The base of a wafer furnace's load station must be closed underneath, so that the blowers inside breathe only filtered air. The floor drops into a 2,300 × 900 mm opening in a welded steel frame, onto a ledge 15 mm wide along the long sides and 10 mm at the ends. It carries two pleated prefilters, 540 × 410 × 25 mm and 0.9 kg, each with a 15 mm solid rim and M5 screws at 525 × 395 mm centres; each passes 1,200 m³/h, at a loss of 60 Pa when clean and 120 Pa when clogged, and is lifted out through a front opening centred 587.5 mm to either side of the middle, nobody stands on the floor, and 20 are needed a year.

The filters weigh under 2 kg and the sheet 16 kg, 173 N in all. The blowers' suction lifts the floor's 2.06 m² with 124 N when the filters are clean and 248 N when they are clogged, which leaves at most 75 N upward, so the floor is loaded most at rest. If only the 1,278 mm of length beside the cut-outs bridges the 870 mm between the ledges, 173 × 870 / 8 = 18,800 N mm on 307 mm³ gives 61 MPa, against a yield of at least 140 MPa. So 1.2 mm DC01 is enough, laser cut flat and powder coated with the frame it is welded into. At 2,298 × 898 mm it has 1 mm of play all round and still laps the ledge by 14 mm at the sides and 9 mm at the ends.

The two cut-outs are 510 × 380 mm, the size of the filters' open area inside their rims. The air passes at 0.333 m³/s over 0.194 m², or 1.7 m/s. They lie 587.5 mm either side of the middle, opposite the front openings, and 200 mm forward of the centre line, which puts each filter's edge 44 mm behind the front of the floor, within easy reach.

A 1.2 mm sheet holds only one and a half turns of M5, so the eight screw positions are 6.4 mm holes for press-in nuts.

The part in FreeCAD (millimetres):

```python
"""Base floor."""

import FreeCAD as App
import Part
from FreeCAD import Vector

SIDES = (-1, 1)
BAR = 50
THIN = 1.2
WIDTH = 1000
SPAN = WIDTH - 2 * BAR
STATION_L = 2400
BAY = (STATION_L - 3 * BAR) / 2
BAY_YS = (BAR + BAY / 2, STATION_L - BAR - BAY / 2)
CLINCH_HOLE = 6.4  # for M5
PREFILTER = (540, 410, 25)
PREFILTER_RIM = 15
FLOOR_INTAKES = [(y - STATION_L / 2, 200) for y in BAY_YS]  # middles of the two prefilters, along and toward the front from the floor's middle
PREFILTER_SCREWS = [(a * (PREFILTER[0] - PREFILTER_RIM) / 2, b * (PREFILTER[1] - PREFILTER_RIM) / 2) for a in SIDES for b in SIDES]


def holes(points, d, depth):
    return [Part.makeCylinder(d / 2, 3 * depth, Vector(x, y, -depth)) for x, y in points]


def oblongs(points, w, h, r, z, depth):
    """Rectangular blocks with upright edges of radius r."""
    blocks = []
    for x, y in points:
        box = Part.makeBox(w, h, depth, Vector(x - w / 2, y - h / 2, z))
        upright = [e for e in box.Edges if e.BoundBox.ZLength > depth / 2]
        blocks.append(box.makeFillet(r, upright))
    return blocks


def intake_openings(middles):
    w, h = (size - 2 * PREFILTER_RIM for size in PREFILTER[:2])
    screws = [(x + a, y + b) for x, y in middles for a, b in PREFILTER_SCREWS]
    return oblongs(middles, w, h, 10, -THIN, 3 * THIN) + holes(screws, CLINCH_HOLE, THIN)


def make_base_floor():
    floor = oblongs([(0, 0)], STATION_L - 2 * BAR - 2, SPAN - 2, 5, 0, THIN)[0]
    return floor.cut(intake_openings(FLOOR_INTAKES))


result = make_base_floor()
Part.show(result)
```
